The suction hood of a dredging crawler has a horizontal auger that brings sediment to the middle. This piece is the hood's back and floor. Datum: the auger's axis, about 193 mm above the bed at work.

- Auger 200 mm across; it must not rub, and should leave little sediment lying below it.
- Side cheeks 587.3 mm apart, welded on.
- In the middle, a suction duct 124 mm wide leaves to the rear, and the auger's drive rises out of the top in the same width.
- A front screen runs from 30 mm ahead and 174 above the axis to 85 ahead and 173 below.
- A replaceable blade, 574 mm wide, goes under the front lower edge with six M8 screws 96 mm apart. It takes up to 4 kN along the bed.
- Under water, in sand. 40 a year.

I make back and floor from one sheet, so there is no seam where sand flows: 4.76 mm S235, cut flat with all its openings, then rolled.

The back is an arc of 122 mm outer radius. Its axis sits 18 mm from the auger's, toward the top. The flights thus have about 35 mm of room above, but pass the floor by only 7 mm, where sediment would settle. From the arc the sheet runs on straight for 155 mm as a ramp at 32 degrees, down to the blade, and at the top for 94 mm to the screen's upper edge.

A slot 124 mm wide starts 35 mm down the ramp and runs up the back and out at the top edge, for duct and drive. The 120 mm of ramp below it stays whole and ties both halves together.

Six 9 mm holes lie 20 mm from the front edge. Of the blade's 4 kN, 3.4 push it up along the ramp, which is 0.6 kN of shear for each screw. The other 2.1 pull its tip away from the sheet. The blade is 80 mm deep, stands out by 40 and pries on its rear edge, 20 mm behind the screws, so each screw is also pulled with 2.1 x 80 / 20 / 6 = 1.4 kN. An M8 bears that several times over.

CAD program (FreeCAD, mm):

```python
"""Hood shell, drawn on its side: x runs to the rear, y up, and z across from the right cheek. The auger's axis lies at x = -502, y = 204."""

import math
import FreeCAD as App
import Part
from FreeCAD import Vector

T5 = 4.76
T6 = 6.35
CLEAR = {3: 3.4, 4: 4.5, 5: 5.5, 6: 6.6, 8: 9, 10: 11, 12: 13.5, 16: 17.5}  # clearance holes
AUGER, HOOD_R, HOOD_W = Vector(-502, 204, 0), 122, 600
CHEEK_Y = HOOD_W / 2 - T6
SHELL_TOP, SHELL_LOW, SHELL_TOP_L, SHELL_LOW_L = 65, -58, 94, 155  # where the rolled back ends, and the flats beyond; the lower one is a ramp from the bed up to the auger
SHELL_OFFSET = 18  # of the back's axis from the auger's, toward the top: the flights pass the ramp by 7
SCRAPER = (80, 574)
SCRAPER_BOLTS = [(SCRAPER[0] / 4, (k - 2.5) * 96) for k in range(6)]
DUCT_Y = 62
DUCT_LAP = 35


def polar(r, angle, about=Vector(0, 0, 0)):
    return about + Vector(r * math.cos(math.radians(angle)), r * math.sin(math.radians(angle)), 0)


def on_shell(angle, beyond=0, depth=0):
    """A point of the hood's back, or on the flat that leaves it there; depth goes into the sheet."""
    return polar(beyond, angle + math.copysign(90, angle), polar(HOOD_R - depth, angle, SHELL_AT))


SHELL_AT = polar(SHELL_OFFSET, SHELL_TOP, AUGER)
SHELL_MID = (SHELL_TOP + SHELL_LOW) / 2
DUCT_START = on_shell(SHELL_LOW, DUCT_LAP)

# the section of the sheet: up its outer face, and back down its inner one
low_out, low_in = on_shell(SHELL_LOW, SHELL_LOW_L), on_shell(SHELL_LOW, SHELL_LOW_L, T5)
top_out, top_in = on_shell(SHELL_TOP, SHELL_TOP_L), on_shell(SHELL_TOP, SHELL_TOP_L, T5)
section = Part.Wire([
    Part.LineSegment(low_out, on_shell(SHELL_LOW)).toShape(),
    Part.Arc(on_shell(SHELL_LOW), on_shell(SHELL_MID), on_shell(SHELL_TOP)).toShape(),
    Part.LineSegment(on_shell(SHELL_TOP), top_out).toShape(),
    Part.LineSegment(top_out, top_in).toShape(),
    Part.LineSegment(top_in, on_shell(SHELL_TOP, 0, T5)).toShape(),
    Part.Arc(on_shell(SHELL_TOP, 0, T5), on_shell(SHELL_MID, 0, T5), on_shell(SHELL_LOW, 0, T5)).toShape(),
    Part.LineSegment(on_shell(SHELL_LOW, 0, T5), low_in).toShape(),
    Part.LineSegment(low_in, low_out).toShape(),
])
shell = Part.Face(section).extrude(Vector(0, 0, 2 * CHEEK_Y))

# the slot for the duct and the auger's drive
corners = [polar(20, SHELL_LOW, DUCT_START), Vector(-300, 60, 0), Vector(-300, 420, 0), Vector(-600, 420, 0), polar(-20, SHELL_LOW, DUCT_START)]
slot = Part.Face(Part.makePolygon(corners + corners[:1])).extrude(Vector(0, 0, 2 * DUCT_Y))
slot.translate(Vector(0, 0, CHEEK_Y - DUCT_Y))
shell = shell.cut(slot)

inward = polar(1, SHELL_LOW + 180)
for x, y in SCRAPER_BOLTS:
    at = on_shell(SHELL_LOW, SHELL_LOW_L - x) + Vector(0, 0, CHEEK_Y + y)
    shell = shell.cut(Part.makeCylinder(CLEAR[8] / 2, T5, at, inward))

result = shell.removeSplitter()
Part.show(result)
```
